What's wanted is the soft, replaceable pad of an eyelash curler. Lashes are pressed into it by a metal edge, so it decides how gentle the tool feels.

It sits in a steel channel curved to a 20 mm radius. From the channel's floor: 2.7 mm wide inside, walls 1.9 mm high that fall to 0.7 mm beyond 43° from the middle, 0.5 mm radius in the floor corners. A guide hole for a post breaks the floor at each end, starting 51.5° from the middle; the pad must keep off it.

The pressing edge is 0.8 mm thick, follows the same arc to about 45° each side, and bears with 39 N. It should sink about 0.8 mm, and even at 1 mm must not go below the tops of the walls.

The user pulls the old pad out and pushes a new one in by hand, with no glue. Skin contact, make-up, alcohol wipes. 500,000 a year for new tools.

Silicone at 20 Shore A is soft enough for the edge to sink in under finger force, and it stands up to alcohol and skin. I keep the section solid and nearly rectangular, the same all along, so that the bite is even.

Height follows from the walls: 1.9 mm inside them plus 1 mm above makes 2.9 mm. An edge that sinks 0.8 mm then stays 0.2 mm above the metal, and at 1 mm it is just level. That counts the pad as moulded. Silicone keeps its volume, so in the narrower channel 1.9 × 2.7 / 3.1 = 1.65 mm of its height fills the 1.9 mm, and the top rises by up to 0.25 mm. This keeps the edge further from the metal.

At 3.1 mm wide the pad is squeezed 13% by the 2.7 mm channel, which holds it without glue and still lets it be pulled out. The 0.5 mm corner radii match the channel's floor.

It reaches 49° each side, past the pressing edge and 0.85 mm short of the guide holes.

The pad is injected from liquid silicone. Parting line and gate lie low on the side, where the channel hides them and no flash can touch the lashes.

The model, in CadQuery:

```python
"""Pad. z = 0 lies under the channel's 0.6 mm floor, so the pad's underside is at z = 0.6; x = 0 lies between the guide holes."""

import cadquery as cq

JAW_R = 20
JAW_APEX = 9.2
JAW_CENTRE = JAW_APEX - JAW_R
CARRIER_T = 0.6
CHANNEL_W = 2.7
PAD_H, PAD_R, PAD_ANGLE = 2.9, 0.5, 49
PAD_W = CHANNEL_W + 0.4  # solid section, 20 Shore A, squeezed 13% by the channel

section = (
    cq.Sketch()
    .push([(JAW_R, PAD_H / 2)])
    .rect(PAD_W, PAD_H)
    .reset()
    .vertices()
    .fillet(PAD_R)
)

pad = (
    cq.Workplane("XZ", origin=(JAW_CENTRE, 0, CARRIER_T))
    .placeSketch(section)
    .revolve(2 * PAD_ANGLE, (0, 0, 0), (0, 1, 0))
    .rotate((JAW_CENTRE, 0, 0), (JAW_CENTRE, 0, 1), -PAD_ANGLE)
)

result = pad
```
